- Sets how far an air-operated valve opens: the piston's rod must stop after 0.5 mm.
- It sits in the actuator's cap, in a web 3.5 mm thick with an M6 × 0.5 thread. Datum: the web's underside.
- The shut rod's flat end is 1.0 below the datum. It is aluminium, 7.9 across, with a 3 mm air bore.
- All pilot air, up to 6.2 bar, comes from a 1/8 NPT port above and must pass this part into that bore without being throttled.
- Load at full lift: 0.62 MPa × 1,450 mm² of piston, less 409 N of spring, plus the upward push of the valve's diaphragm under 10 bar of gas, taken as its 235 N when shut: about 725 N.
- It is turned from above through the port, while air holds the valve open, and must then stay put.
- At most 1.5 mm may stand above the web.
- 120 °C, ten million strokes, 800 a year.

One hole does two jobs here: a 3 mm hexagon broached right through takes the key and lets the air pass. Its 7.8 mm² is more than the 7.1 mm² of the rod's bore, so it does not throttle, and a hollow key lets air through during setting.

With a pitch of 0.5, one turn back from the shut piston is exactly the stroke. Thread locker then holds the setting. The length of 4.5 fills the 3.5 mm web and leaves 0.5 out at each end. The lower 0.5 puts the stop halfway into the 1.0 mm gap, and the upper 0.5 stays within the room above.

The adjuster is turned from 316 bar. Between the hexagon's corners and the thread's root about 1 mm of wall is left. With 0.3 chamfers the end bears on 15 mm², so 725 N presses the aluminium rod with 48 MPa. Over 3.5 mm of thread, half of it metal, the shear is about 24 MPa.

The model, in FreeCAD:

```python
"""Adjuster. The stop of the stroke, one turn off the shut piston. The air passes through its hexagon, and through the hollow key that trims the flow.
z = 0 is its lower end, 0.5 below the web's underside; z runs up towards the port."""

import math

import FreeCAD as App
import Part
from FreeCAD import Vector

BREAK = 0.3
ADJUSTER_D = 6
ADJUSTER_L = 4.5
ADJUSTER_AF = 3


def rod(d, z0, z1):
    return Part.makeCylinder(d / 2, z1 - z0, Vector(0, 0, z0))


def hexagon(af, z0, z1):
    r = af / 2 / math.cos(math.pi / 6)
    points = [
        Vector(r * math.cos(i * math.pi / 3), r * math.sin(i * math.pi / 3), z0)
        for i in range(6)
    ]
    outline = Part.Face(Part.makePolygon(points + points[:1]))
    return outline.extrude(Vector(0, 0, z1 - z0))


adjuster = rod(ADJUSTER_D, 0, ADJUSTER_L)
rims = [e for e in adjuster.Edges if isinstance(e.Curve, Part.Circle)]
adjuster = adjuster.makeChamfer(BREAK, rims)
adjuster = adjuster.cut(hexagon(ADJUSTER_AF, 0, ADJUSTER_L))

result = adjuster
Part.show(result)
```
